Emergency stop buttons on a robot's flanks would be knocked off by passing racks if they stood on the surface. Each needs a recessed housing, 400 a year.

Datum: outer face of the body panel, on the button's axis.
- Panel: 2 mm painted steel with a 64.4 mm round hole. It is reached from both sides.
- Switch: M22 neck, for a 22.3 mm hole, with an 18 mm long thread and a nut 27 mm across flats and 5 mm thick. Its red mushroom is 40 mm wide, and its top is 27 mm above the mounting surface.
- The mushroom should stand no more than 15 mm out from the panel, but a flat palm must still press it fully.
- The background must be yellow, as ISO 13850 asks.
- Load: a palm blow of 300 N.
- The housing must be replaceable without paintwork.

The recess depth settles the rest. With the switch mounted 15 mm behind the panel, its mushroom stands 12 mm out, and 10 mm above the cup's rim, so a palm reaches it before touching the rim.

I turn the cup from yellow acetal bar. The colour goes right through, so scratches don't spoil the background. At 400 a year a mould isn't needed.

A 70 mm flange, 2 mm thick, covers the panel's hole and takes the blow. Behind it is an M64 x 1 thread, 12 mm long, for a ring nut from inside. The cup is 56 mm wide inside, which leaves 8 mm round the mushroom, and the wall behind the thread is 2.5 mm.

The floor is 4 mm thick with a 22.3 mm hole. A 300 N blow shears it at under 1 MPa, and the switch's thread still has ample length for its nut.

CAD program (OpenSCAD, mm):

```openscad
// Stop cup.

$fn = 180;

CUP_D = 70;
CUP_THREAD = 64;
CUP_DEPTH = 15;
CUP_FLOOR = 4;
PANEL_HOLE = 22.3;  // IEC 60947-5-1 mounting hole for 22 mm operators

CUP_FLANGE_T = 2;
CUP_THREAD_LONG = 12;
CUP_BACK = -CUP_DEPTH - CUP_FLOOR;

edge = 0.5;  // chamfers and lead-ins at both ends

// (radius, height) points, up the outside
CUP_OUTSIDE = [
    [(CUP_THREAD - 3) / 2 - edge, CUP_BACK],
    [(CUP_THREAD - 3) / 2, CUP_BACK + edge],
    [(CUP_THREAD - 3) / 2, -CUP_THREAD_LONG],
    [CUP_THREAD / 2, -CUP_THREAD_LONG],
    [CUP_THREAD / 2, 0],
    [CUP_D / 2, 0],
    [CUP_D / 2, CUP_FLANGE_T - edge],
    [CUP_D / 2 - edge, CUP_FLANGE_T]
];

// and back down the bore
CUP_INSIDE = [
    [(CUP_THREAD - 8) / 2 + edge, CUP_FLANGE_T],
    [(CUP_THREAD - 8) / 2, CUP_FLANGE_T - edge],
    [(CUP_THREAD - 8) / 2, -CUP_DEPTH],
    [PANEL_HOLE / 2, -CUP_DEPTH],
    [PANEL_HOLE / 2, CUP_BACK + edge],
    [PANEL_HOLE / 2 + edge, CUP_BACK]
];

module stop_cup() {
    rotate_extrude()
        polygon(concat(CUP_OUTSIDE, CUP_INSIDE));
}

stop_cup();
```
